Ten a year are needed of the piece that joins a robot's shoulder servo to its upper arm. Datum: the servo's output axis, which runs along x; z points down the arm; y is across. Sizes in mm.

- Servo: two flange faces 29.5 apart in x. Each has M2.5 threads at y ±8.5, z 35.8. A raised case, 3 proud of the flanges, ends at z 33.3; the flanges end at z 38.3.
- Arm: four bars of 5 diameter with M2.5 threads start at z 46.5, at x ±9, y ±10. Their screws enter from the servo's side.
- The shoulder's cheeks swing past, 48 apart in x.
- Load: 3.7 N m about the servo's axis, at stall.
- Indoor use, with falls. Low mass counts.

The bars end across the arm and the servo's threads face sideways, so the natural shape is a shallow U. Laser-cut 5052 sheet of 2 mm gives it with two folds, and the leg holes are drilled after folding, so that the bends don't shift them.

The inside is 29.7 mm, 0.2 mm over the flanges, with a small lead-in at the tips. The legs are 13 mm high and stop 0.2 mm short of the raised case. That leaves 0.95 mm of metal beyond each screw hole. At stall each of the four screws pushes with 3700 / 17 / 2 = 109 N, and the shear there is 109 / (2 x 0.95 x 2) = 29 MPa, which the sheet bears easily.

The web's inner face lies 6.2 mm below the servo, enough for the heads of the bar screws. At 33.7 mm the outside passes well between the cheeks. A width of 28 mm covers the bars.

The model, in CadQuery:

```python
"""Arm cradle.

The web's outer face lies on z = 0, 46.5 mm down the arm from the servo's axis; z points up to the servo, against the brief's z.
"""

import cadquery as cq

SHEET = 2
M2, M25, M3 = 2, 2.5, 3
CLEAR = {M2: 2.2, M25: 2.7, M3: 3.2}
ROOM = 0.2  # round a servo's case
LEAD_IN = 0.3
CRADLE_PLAY = 0.2  # in the brackets that are screwed to both flanges of a servo


class SMALL:
    """RX-28"""

    body_tail = 33.3
    flange = 14.75
    row = 15
    holes = (4.2, -13.1, -30.4)
    end_hole = (8.5, -35.8)


CRADLE = 2 * SMALL.flange + CRADLE_PLAY
CRADLE_W = 28
CRADLE_DOWN = 46.5
ROD_PITCH = (20, 18)


def rows(servo, *which):
    """Flange holes of a servo: pairs 0 to 2 along its sides, pair 3 at its far end."""
    pairs = [(servo.row, y) for y in servo.holes] + [servo.end_hole]
    return [(side * pairs[k][0], pairs[k][1]) for k in which for side in (-1, 1)]


def fork(inside, height, t, length):
    """Sheet bent to a U: the web's outer face on z = 0, the legs rising at both ends of x.

    Its tips are broken inside, to lead it over a servo.
    """
    half = inside / 2
    return (
        cq.Workplane("XZ")
        .moveTo(0, 0)
        .lineTo(half - t, 0)
        .tangentArcPoint((half + t, 2 * t), relative=False)
        .lineTo(half + t, height)
        .lineTo(half + LEAD_IN, height)
        .lineTo(half, height - LEAD_IN)
        .lineTo(half, 2 * t)
        .tangentArcPoint((half - t, t), relative=False)
        .lineTo(0, t)
        .close()
        .extrude(length / 2, both=True)
        .mirror("YZ", union=True)
    )


CRADLE_HOLES = [(x, CRADLE_DOWN + y) for x, y in rows(SMALL, 3)]

cradle = fork(CRADLE, CRADLE_DOWN - SMALL.body_tail - ROOM, SHEET, CRADLE_W)

flange_holes = (
    cq.Workplane("YZ")
    .pushPoints(CRADLE_HOLES)
    .circle(CLEAR[M25] / 2)
    .extrude(CRADLE, both=True)
)
rod_holes = (
    cq.Workplane("XY")
    .rarray(ROD_PITCH[1], ROD_PITCH[0], 2, 2)
    .circle(CLEAR[M25] / 2)
    .extrude(2 * SHEET, both=True)
)

result = cradle.cut(flange_holes).cut(rod_holes)
```
